- Holds one finger of a paralysed hand to a moving pad, and pulls it open.
- Adult fingers, 14 to 18 mm thick, often stiff and slow to thread in.
- It is sewn to the pad's flat front. Neighbouring loops sit at a pitch of 22.5 mm, the last one at 25 mm.
- The pull is square to the pad: about 7 N when four fingers share it, and up to 40 N if the little finger alone resists.
- Skin contact for half an hour at a time, with regular washing.
- 240 a year.

Skin pressure and the pitch decide this piece. Tape 25 mm wide spreads 40 N over about 25 x 16 mm, or 100 kPa for the one stubborn finger. With the load shared it is 18 kPa. The pitch allows 22 mm of height, so neighbours stay 0.5 mm apart.

Made of 1 mm woven elastic, the loop leaves an opening 20 mm high and 18 mm deep. The thickest finger goes in without a struggle, and a thin one has some room. The finger's side is a full half round, with no corner to press on the skin. On the pad's side the tape lies flat, and its two ends meet in the middle, so both are sewn down without a double thickness under the finger.

The tape is cut to length and laid round a former. There is no buckle to open or to wash.

The part in OpenSCAD (millimetres):

```openscad
// Finger loop. Its two ends meet on the pad, at y = 0.

$fn = 96;

TAPE_T = 1;
TAPE_W = 25;
LOOP_H = 22;
LOOP_DEEP = 20;
CORNER_R = 4;
END_GAP = 0.5;
eps = 0.01;

half = (LOOP_H - TAPE_T) / 2;
rear = -TAPE_T / 2;
tip = TAPE_T / 2 - LOOP_DEEP;

// Half disc, round towards -x.
module half_disc(r) {
    intersection() {
        circle(r = r);
        translate([-2 * r, -2 * r])
            square([2 * r, 4 * r]);
    }
}

// Outline of the loop, side away from the middle of the tape.
module outline(side) {
    hull() {
        translate([tip + half, 0])
            half_disc(half + side);
        for (z = [-1, 1])
            translate([rear - CORNER_R, z * (half - CORNER_R)])
                circle(r = CORNER_R + side);
    }
}

// Section of the bent strip, open between its two ends.
module ribbon(thickness) {
    difference() {
        outline(thickness / 2);
        outline(-thickness / 2);
        translate([rear, 0])
            square([thickness + 2 * eps, END_GAP], center = true);
    }
}

rotate([90, 0, 90])
    linear_extrude(height = TAPE_W, center = true)
        ribbon(TAPE_T);
```
